A transformer's active part is lowered blind into its tank and must then stay put at the foot when the truck brakes. Two pins on the tank floor locate it; design the piece on the rack that drops over one pin.

- Needed: 2,000 a year, two per transformer.
- Datum: the pin's axis, at floor level. The pin is 30 mm across up to 20 mm high, then tapers to a 4 mm point at 45 mm.
- The rack's foot bar is 16 mm high and stands on the floor. Its outer face is 24 mm from the pin's axis, and the piece is carried by that face.
- The tank wall is 51 mm from the pin's axis, on the side away from the tank's centre.
- Sideways load at 1 g: the active part weighs 2200 N, half is held at the foot, by two pins, so 550 N each in any direction.
- Pins and rack are welded up separately, in matching jigs.
- It works in hot oil.

All this piece has to do is surround a pin, so it is a flat eye, laser-cut from 6 mm mild steel and deburred. It needs no bend, and it welds straight to the foot bar.

The hole is 32 mm, which leaves 1 mm a side on the 30 mm pin for what the two jigs differ. The pin's 4 mm point enters even when the rack hangs (32 - 4) / 2 = 14 mm off centre, and the taper does the rest.

The back edge is straight and 48 mm long, 24 mm from the hole's centre, so that it meets the bar along its whole width. The front is rounded about the hole and leaves 8 mm of steel there. Pulled away from the bar, the two sides of the hole carry 550 / (2 × 8 × 6) = 5.7 MPa.

At 6 mm thick it can sit level with the top of the bar, 10 to 16 mm above the floor, where the pin is still at full diameter.

The part in build123d (millimetres):

```python
"""Foot eye. It holds the rack's foot on a floor pin. Eyes and pins are welded in matching jigs.
Its origin is on the pin's axis at the eye's underside, 10 mm above the floor; the foot bar is toward +y."""

from math import radians, sin, tan
from build123d import *

FLOOR_PIN = (195, -104)
RACK_Y = 75
FOOT_BAR_T = 5
FOOT_EYE_W = 48
FOOT_EYE_T = 6
FOOT_EYE_HOLE = 32


def outline(points, plane=Plane.XY):
    """A closed outline through (u, v) or (u, v, corner radius)."""
    corners = []
    for before, point, after in zip([points[-1], *points], points, [*points[1:], points[0]]):
        here = Vector(point[:2])
        back, on = (Vector(before[:2]) - here).normalized(), (Vector(after[:2]) - here).normalized()
        radius, half = (point[2] if len(point) > 2 else 0), radians(back.get_angle(on)) / 2
        crown = here + (back + on).normalized() * (radius / sin(half) - radius) if radius else None
        corners.append((here + back * (radius / tan(half)), crown, here + on * (radius / tan(half))))
    with BuildSketch(plane) as sketch:
        with BuildLine():
            for (start, crown, end), following in zip(corners, [*corners[1:], corners[0]]):
                if crown is not None:
                    ThreePointArc(start, crown, end)
                if (following[0] - end).length > 1e-6:
                    Line(end, following[0])
        make_face()
    return sketch.sketch


r, back = FOOT_EYE_W / 2, -FLOOR_PIN[1] - RACK_Y - FOOT_BAR_T
with BuildPart() as eye:
    extrude(outline([(-r, back), (-r, -r, r), (r, -r, r), (r, back)]), FOOT_EYE_T)
    Hole(FOOT_EYE_HOLE / 2)

result = eye.part
```
